One cover design has to close both ends of the shoulder's worm shaft, so 120 a year. Measure from the iron housing's end face. The bearing sits in a 52 mm bore and ends 8 mm below the face, at one end with a 0.5 mm shim on it; hold it against 1,100 N of thrust. An O-ring lies in the bore's 2.8 mm chamfer. The shaft's 24 mm land comes out through you at up to 3,000 rpm, in oil, with a 24 x 40 x 7 lip seal. Behind the seal runs a slinger, 36 mm across, from 4.5 to 6.5 mm out. Whatever weeps must drain straight down. The housing has four M4 threads on a 65 mm circle, one of them 22.5° to the left of straight down as you face either end. At one end an 8 N m brake, 78 mm across, sits 8.5 mm out; its four M4 screws lie on the same circle, midway between yours, and reach 8 mm in. At the other end a pulley starts 9.5 mm out.

The cover must locate a bearing, hold a seal and carry a brake, all on one centre, so it is turned from 6061-T6 bar. A spigot 8 mm long and 0.04 mm under the bore presses on the bearing's outer ring. The thrust comes to 1,100 / 4 = 275 N a screw.

The seal goes in from the bearing's side, into a 40 mm seat that ends at a shoulder. Outside that lies a chamber 44 mm wide and 5 mm deep, which leaves 4 mm round the slinger. A 6 mm slot, milled 3 mm deep, leads from the chamber to the rim and drains it downward even with the brake on.

The 78 mm flange is 8.5 mm thick. That puts the brake where it belongs, gives its M4 threads two diameters of aluminium, and leaves the pulley 1 mm. The cover's own screw heads are sunk 4.5 mm, so both brake and pulley clear them.

The model, in build123d:

```python
"""Worm cap. z = 0 is the housing's end face; z points outward, and -x straight down."""

import math
from dataclasses import dataclass
from functools import cache
from build123d import *

FIT = 0.04  # comes off every pilot and keyed shaft
LEAD_IN = 0.5
PITCH = {3: 0.5, 4: 0.7, 5: 0.8, 6: 1, 8: 1.25, 10: 1.5, 12: 1.75, 25: 1.5}
CLEARANCE = {3: 3.4, 4: 4.5, 5: 5.5, 6: 6.6, 8: 9, 10: 11, 12: 13.5}  # ISO 273, medium
HEAD = {3: 5.5, 4: 7, 5: 8.5, 6: 10, 8: 13, 10: 16, 12: 18}  # ISO 4762
SOCKET = {3: 2.5, 4: 3, 5: 4, 6: 5, 8: 6, 10: 8, 12: 10}
COUNTERBORE = {3: 6.5, 4: 8, 5: 10, 6: 11, 8: 15, 10: 18, 12: 20}
WASHER = {3: (7, 3.2, 0.5), 4: (9, 4.3, 0.8), 5: (10, 5.3, 1), 8: (16, 8.4, 1.6)}  # ISO 7089, 300 HV


def polar(radius, angle):
    return radius * math.cos(math.radians(angle)), radius * math.sin(math.radians(angle))


def ring(circle, count, start=0):
    return tuple(polar(circle / 2, start + 360 * k / count) for k in range(count))


def rod(d, start, end):
    return Solid.make_cylinder(d / 2, end - start, Plane.XY.offset(start))


def half_section(points):
    return Face(Wire.make_polygon([(r, 0, z) for r, z in points]))


def cut(face, tool, spots=((0, 0),)):
    add([face * Pos(*spot) * tool for spot in spots], mode=Mode.SUBTRACT)


def blind(face, spots, d, depth, drill, beyond):
    """Tapped or reamed holes, with the pilot drill and its 140 degree point beyond them."""
    floor = depth + beyond
    points = [(0, 0), (d / 2, 0), (d / 2, -depth), (drill / 2, -depth), (drill / 2, -floor), (0, -floor - drill / 2 * math.tan(math.radians(20)))]
    cut(face, Solid.revolve(half_section(points), 360, Axis.Z), spots)


def wrap(*wheels):
    """The outline that a band takes anticlockwise round wheels (x, y, radius); a negative radius is a hollow, 0 a corner."""
    runs, edges = [], []
    for (x0, y0, r0), (x1, y1, r1) in zip(wheels, wheels[1:] + wheels[:1]):
        out = math.degrees(math.atan2(y1 - y0, x1 - x0) - math.acos((r0 - r1) / math.hypot(x1 - x0, y1 - y0)))
        runs.append((Vector(x0, y0) + polar(r0, out), Vector(x1, y1) + polar(r1, out), out))
    for (start, end, out), (onward, _, next_out), (x, y, r) in zip(runs, runs[1:] + runs[:1], wheels[1:] + wheels[:1]):
        edges.append(Edge.make_line(start, end))
        if r:
            turn = (next_out - out) % 360 - 360 * (r < 0)
            edges.append(Edge.make_three_point_arc(end, Vector(x, y) + polar(r, out + turn / 2), onward))
    return Face(Wire(edges))


@dataclass(frozen=True)
class Screws:
    """A pattern of cap screws. Its face is the joint, with z toward the heads; grip runs from there to the heads, or to their washers."""

    d: int
    length: int
    grip: float
    spots: tuple = ((0, 0),)
    button: bool = False
    washers: bool = False

    @property
    def name(self):
        return f"{'ISO7380' if self.button else 'ISO4762'} M{self.d}x{self.length}"

    @property
    def head_seat(self):
        return self.grip + (WASHER[self.d][2] if self.washers else 0)

    @property
    def depth(self):
        return math.ceil(self.length - self.head_seat + 1.5 * PITCH[self.d])

    def tap(self, face, through=0):
        if through:
            cut(face, rod(self.d, -through, 0), self.spots)
        else:
            blind(face, self.spots, self.d, self.depth, self.d - PITCH[self.d], 2 * PITCH[self.d])

    def clear(self, face, sunk=0):
        cut(face, rod(CLEARANCE[self.d], 0, self.grip), self.spots)
        if sunk:
            cut(face, rod(COUNTERBORE[self.d], self.grip, self.grip + sunk), self.spots)

    def on(self, face):
        screw = make_screw(self.d, self.length, self.button)
        return [face * Pos(*spot, self.head_seat) * screw for spot in self.spots]

    def threads(self, face, through=0):
        return [thread(self.d, face * Pos(*spot), through or self.depth) for spot in self.spots]


def thread(d, face, depth, male=False, pitch=0):
    return {"male": male, "d": d, "pitch": pitch or PITCH[d], "from": list(face.position), "to": list((face * Pos(0, 0, -depth)).position)}


@dataclass(frozen=True)
class Turned:
    """A round piece from z = start upward; outside and inside are steps of (diameter, end). Outer corners are chamfered."""

    start: float
    outside: tuple
    inside: tuple = ()
    edge: float = LEAD_IN
    taper: float = 0  # draws the first chamfer out to this length

    @property
    def end(self):
        return self.outside[-1][1]

    def points(self):
        sides = []
        for steps in (self.outside, self.inside or ((0, self.end),)):
            starts = (self.start, *(end for _, end in steps))
            sides.append([Vector(d / 2, z) for (d, end), start in zip(steps, starts) for z in (start, end)])
        sharp, points = sides[0] + sides[1][::-1], []
        for before, corner, after in zip(sharp[-1:] + sharp, sharp, sharp[1:] + sharp[:1]):
            come, go = corner - before, after - corner
            size = min(self.edge, come.length / 3, go.length / 3) if corner.X and come.cross(go).Z > 0 else 0
            points += [corner - come.normalized() * size, corner + go.normalized() * size] if size else [corner]
        if self.taper:
            points[1] = Vector(points[1].X, self.start + self.taper)
        return [(p.X, p.Y) for p in points]

    def section(self):
        return half_section(self.points())


HOUSING_SIDE = 88
WORM_BEARING, WORM_SHOULDER, WORM_SEAL = (25, 52, 15), 65, (24, 40, 7)  # 6205
WORM_JOURNAL_END = WORM_SHOULDER + WORM_BEARING[2]
WORM_BRAKE_AT = 8.5
WORM_BRAKE_SCREWS = Screws(4, 40, 32, ring(65, 4, 22.5))
WORM_SEAL_AT = -5.5
WEEP_ROOM = 44
WEEP_FLOOR = 3.5
WEEP_SLOT, WEEP_SLOT_DEPTH = ((-44, 0, 3), (-18, 0, 3)), 3
WORM_CAP = Turned(WORM_JOURNAL_END - HOUSING_SIDE, ((WORM_BEARING[1] - FIT, 0), (78, WORM_BRAKE_AT)), ((44, WORM_SEAL_AT - LEAD_IN), (WORM_SEAL[1], WORM_SEAL_AT + WORM_SEAL[2]), (28, WEEP_FLOOR), (WEEP_ROOM, WORM_BRAKE_AT)))
WORM_CAP_SCREWS = Screws(4, 12, 4, ring(65, 4, 67.5))


def flanged(blank, screws, face=Pos(), sunk=0):
    """A turned piece with a ring of screw holes."""
    with BuildPart() as piece:
        revolve(blank.section(), Axis.Z)
        screws.clear(face, sunk)
    return piece.part


@cache
def make_screw(d, length, button):
    head, height = (1.9 * d, 0.55 * d) if button else (HEAD[d], d)
    crown = [(head / 2, 0.15 * height), (0.4 * head, 0.7 * height), (0.22 * head, height)] if button else [(head / 2, 0.9 * height), (0.45 * head, height)]
    with BuildPart() as screw:
        revolve(half_section([(0, -length), (0.4 * d, -length), (d / 2, 0.1 * d - length), (d / 2, 0), (head / 2, 0), *crown, (0, height)]), Axis.Z)
        with BuildSketch(Plane.XY.offset(height)):
            RegularPolygon(SOCKET[d] * (0.4 if button else 0.5), 6, major_radius=False)
        extrude(amount=-0.55 * height, mode=Mode.SUBTRACT)
    return screw.part


with BuildPart() as cap:
    add(flanged(WORM_CAP, WORM_CAP_SCREWS, sunk=WORM_CAP.end))
    WORM_BRAKE_SCREWS.tap(Pos(0, 0, WORM_CAP.end), WORM_CAP.end)
    extrude(Pos(0, 0, WORM_CAP.end) * wrap(*WEEP_SLOT), WEEP_SLOT_DEPTH, dir=(0, 0, -1), mode=Mode.SUBTRACT)

result = cap.part
```
